Low in a robot's chassis, a 0.94 kg gear motor pulls a short chain with up to 2.1 kN round a sprocket on a fixed 20 mm axle, and this part must hold motor and axle apart. From the axle, the motor's output is 100 mm forward and 23 mm down, and must shift 3 mm either way to tension the chain, pushed by a 24 mm cam; its gearbox is 58 mm square with cut corners, with a 22 mm pilot and four M5 screws on a 50.8 mm circle, straight ahead of, behind, above and below the output. A frame tube's side face offers M5 screws 73 and 123 mm forward, 67.5 mm down, and an encoder's read head sits 14.8 mm forward and 31.7 mm down, on two M3 screws 22 mm apart along the tangent; two a year, indoors.

If the motor hung on the frame alone, the chain's 2.1 kN would bend the axle and twist the frame tube. So one plate has a 20.3 mm hole for the axle and also carries the motor: the pull closes within it, and the two frame screws mainly stop it from turning.

It is 6 mm 6061, milled in outline and anodised. The outline wraps the axle, read head, frame screws and gearbox in one convex shape. Round the output its radius is 38 mm, because the gearbox's corners reach 33.6 mm and move another 3.

The pilot hole and the four screw holes are slots with 3 mm of travel each way. The cam turns on a tapped hole 41 mm behind the output, half the gearbox plus the cam's radius. It pushes the motor forward, and its screw locks it. The frame and read-head holes are tapped too, so no nuts are needed behind the plate.

CAD program (FreeCAD, mm):

```python
"""Elbow drive plate. Hangs on the shoulder axle, so that the chain's pull closes within it.

Drawn in the robot's own (y, z): x runs rearward and y up from the floor at the robot's middle, and the axle is at SHOULDER."""

import math
import FreeCAD as App
import Part
from FreeCAD import Vector


def polar(radius, angle, about=(0, 0)):
    return about[0] + radius * math.cos(math.radians(angle)), about[1] + radius * math.sin(math.radians(angle))


def ring_of(radius, count, start=0):
    return [polar(radius, start + 360 * k / count) for k in range(count)]


def bearing_of(a, b):
    """The direction from a to b."""
    return math.degrees(math.atan2(b[1] - a[1], b[0] - a[0]))


def chain_centres(links, pitch, large, small):
    """Where a chain just runs taut: two tangents, and the pitches that lie round each sprocket."""
    step, centres = pitch / 2 * (1 / math.sin(math.pi / large) - 1 / math.sin(math.pi / small)), pitch * links / 2
    for _ in range(20):
        lean = math.asin(step / centres)
        centres = pitch * (links - (large + small) / 2 - (large - small) * lean / math.pi) / 2 / math.cos(lean)
    return centres


CLEAR = {3: 3.4, 4: 4.5, 5: 5.5, 6: 6.5, 8: 8.5, 10: 10.2}
PLATE_T = 6
SMALL_TUBE = 25
MOTOR_CIRCLE = 50.8
GEARBOX_W = 58
GEARBOX_PILOT = 22
GEARBOX_HOLES = ring_of(MOTOR_CIRCLE / 2, 4)
CHAINS = {35: (9.525, 5.08, 4.8, 10.4, 9, 4), 25: (6.35, 3.3, 3.2, 6.8, 5.8, 2.5)}
RAIL_Z = 50
SHOULDER = (-72, 130)  # y, z
SPACER_BORE = 20.2
RELAY_TEETH = 44
SMALL_TEETH = 12
ELBOW_DRIVE = polar(chain_centres(52, CHAINS[35][0], RELAY_TEETH, SMALL_TEETH), 193, SHOULDER)
TAKE_UP = 3
CAM_D = 24
ELBOW_CAM = (ELBOW_DRIVE[0] + GEARBOX_W / 2 + CAM_D / 2, ELBOW_DRIVE[1])
READ_R = 35
READ_ANGLE = 245
READ_SCREWS = [(0, -11), (0, 11)]
DRIVE_PLATE_BOLTS = [(y, RAIL_Z + SMALL_TUBE / 2) for y in (-195, -145)]


def wrap(*circles):
    """The face inside a band drawn anticlockwise round circles (x, y, r); r = 0 is a corner, r < 0 a hollow."""
    pairs = list(zip(circles, circles[1:] + circles[:1]))
    normals = [bearing_of(a, b) - math.degrees(math.acos((a[2] - b[2]) / math.dist(a[:2], b[:2]))) for a, b in pairs]
    edges = []
    for k, (a, b) in enumerate(pairs):
        before, after = normals[k - 1], normals[k]
        if a[2]:
            sweep = (after - before) % 360 if a[2] > 0 else -((before - after) % 360)
            edges.append(Part.Arc(*(Vector(*polar(a[2], before + sweep * f, a), 0) for f in (0, 0.5, 1))).toShape())
        edges.append(Part.LineSegment(Vector(*polar(a[2], after, a), 0), Vector(*polar(b[2], after, b), 0)).toShape())
    return Part.Face(Part.Wire(edges))


def slot(d, at):
    """Along x, for the chains' take-up."""
    return wrap((at[0] - TAKE_UP, at[1], d / 2), (at[0] + TAKE_UP, at[1], d / 2))


def holes(d, points):
    """Cutters for through holes."""
    return [Part.makeCylinder(d / 2, PLATE_T, Vector(*at, 0)) for at in points]


READ_AT = polar(READ_R, READ_ANGLE, SHOULDER)


def beside_head(s):
    """Along the read head; forward is negative."""
    return polar(s, READ_ANGLE + 90, READ_AT)


READ_HOLES = [beside_head(s) for _, s in READ_SCREWS]


def gearbox_face(at):
    """The holes for a gearbox's pilot and screws: diameter, place."""
    return [(GEARBOX_PILOT + 0.3, at)] + [(CLEAR[5], (at[0] + y, at[1] + z)) for y, z in GEARBOX_HOLES]


up = Vector(0, 0, PLATE_T)
piece = wrap((*DRIVE_PLATE_BOLTS[0], 9), (*DRIVE_PLATE_BOLTS[1], 9), (*READ_AT, 19), (*SHOULDER, 20), (*ELBOW_DRIVE, 38)).extrude(up)
cutters = [slot(d, at).extrude(up) for d, at in gearbox_face(ELBOW_DRIVE)]
cutters += holes(SPACER_BORE + 0.1, [SHOULDER])
cutters += holes(5, [*DRIVE_PLATE_BOLTS, ELBOW_CAM])
cutters += holes(3, READ_HOLES)

result = piece.cut(cutters)
Part.show(result)
```
